Design the shaft that brings the motor's torque out through the hull to the chain pinion. Peak torque is 71 N m, top speed about 2,000 rpm, and the chain pulls sideways with 2.7 kN.

Stations run outward from the hull's outer face. The gearmotor's hollow shaft, bore 19 with a 6 mm keyway, covers −41.5 to −3.5. A 25 mm lip seal sits at 0 to 6. The pinion, bore 20 with a 6 mm keyway, sits at 149 to 177 with the chain's middle at 173.5. A loose ring follows, then a 6204 bearing at 185 to 199. Pinion, ring and bearing must be clamped together from outside, since the shaft goes in before the bearing. Keys are 6 × 6 × 25. 120 a year; water and grit outside the seal.

Three diameters follow the order of fitting: 19 for the motor, 25 through the seal and along the free length, and 20 for pinion and bearing. The step from 25 to 20 at station 149 is the shoulder that the pinion is clamped against. The shaft stops 0.5 mm inside the bearing's outer face, so an M8 screw in its tapped end tightens the stack and not the shaft. The 19 runs on to −2.5, which leaves a gap of 1 mm to the end of the hollow shaft. The bearing already holds the shaft endways, so a step at −3.5 would touch the hollow shaft, and any error in length would press on the gearbox. From the step, a cone at 27° to the axis leads the seal's lip from 22.5 up to 25.

The weakest loaded place is the pinion's keyseat, 3.5 deep, which leaves a 16.5 mm round. The chain acts 18.5 mm from the bearing's middle, at most 50 N m, or 113 MPa in bending. Torsion adds 80 MPa. Together they make about 180 MPa, which C45 carries comfortably. The 19 mm end sees mostly torsion, 97 MPa at its keyseat.

It is turned between chuck and centre so that seats and seal track run true. Both keyseats lie in line and are milled in one set-up. Zinc covers all but the masked fits and seal track. Turned C45, at about 200 HB, is too soft for that track: with grit outside, the lip would wear a groove and leak. So the track at 0 to 6 is induction-hardened to 55 HRC, then plunge-ground to 25, again between chuck and centre. Grinding takes out the distortion from hardening, and leaves no spiral that could carry water past the lip. Masking and zinc come last.

The model, in CadQuery:

```python
"""Jackshaft. z runs outward from the robot's centre plane; the hull's outer face, station 0 in the brief, is at z = 175."""

import cadquery as cq

PITCH = {3: 0.5, 4: 0.7, 5: 0.8, 6: 1, 8: 1.25, 10: 1.5, 12: 1.75, 16: 2}
BEARINGS = {6002: (15, 32, 9), 6004: (20, 42, 12), 6201: (12, 32, 10), 6204: (20, 47, 14)}
KEY_W, KEY_L, KEY_SINK = 6, 25, 3.5  # DIN 6885 A 6 x 6 x 25
HULL_Y, WALL = 175, 1.5  # half width, sheet
HULL_IN = HULL_Y - WALL
CHAIN_Y, TOOTH_T = 348.5, 7  # the chain's middle, and the width of the pinion's teeth
HUB_OUT = CHAIN_Y + TOOTH_T / 2
ARM_Y = 360
PINION_L = 28
MOTOR_BORE = 19


def tap(z, m, depth):
    """Blind threads, drilled three pitches deeper."""
    d = round(m - PITCH[m], 1)
    drilled = depth + 3 * PITCH[m]
    return (
        cq.Workplane("XZ", origin=(0, 0, z))
        .polyline([(0, 0), (m / 2, 0), (m / 2, -depth), (d / 2, -depth), (d / 2, -drilled), (0, -drilled - 0.3 * d)])
        .close()
        .revolve(360, (0, 0), (0, 1))
    )


def keyseat(r, z, w=KEY_W, sink=KEY_SINK, length=KEY_L):
    """The closed seat of a parallel key, on the +x side of a shaft."""
    return cq.Workplane("YZ", origin=(r - sink, 0, z)).slot2D(length + 0.1, w, 90).extrude(2 * sink)


JACK_IN, JACK_SHOULDER, JACK_OUT = HULL_IN - 36, HUB_OUT - PINION_L, ARM_Y + BEARINGS[6204][2] - 0.5
KEY_STATIONS = [JACK_IN + 17, JACK_SHOULDER + PINION_L / 2]
JACK_STEP = HULL_IN - 1  # 1 clear of the gearmotor's hollow shaft; from here a cone leads the seal's lip up to 25
MOTOR_R = MOTOR_BORE / 2 - 0.01

# seal track, HULL_Y to HULL_Y + 6: induction-hardened to 55 HRC, plunge-ground, no zinc
shaft = (
    cq.Workplane("XZ")
    .polyline([
        (0, JACK_IN),
        (MOTOR_R - 1, JACK_IN),
        (MOTOR_R, JACK_IN + 1),
        (MOTOR_R, JACK_STEP),
        (11.25, JACK_STEP),
        (12.5, HULL_Y),
        (12.5, JACK_SHOULDER - 0.5),
        (12.5 - 0.5, JACK_SHOULDER),
        (10, JACK_SHOULDER),
        (10, JACK_OUT - 0.7),
        (10 - 0.7, JACK_OUT),
        (0, JACK_OUT),
    ])
    .close()
    .revolve(360, (0, 0), (0, 1))
    .cut(tap(JACK_OUT, 8, 18))
    .cut(keyseat(MOTOR_BORE / 2, KEY_STATIONS[0]))
    .cut(keyseat(10, KEY_STATIONS[1]))
)

result = shaft
```
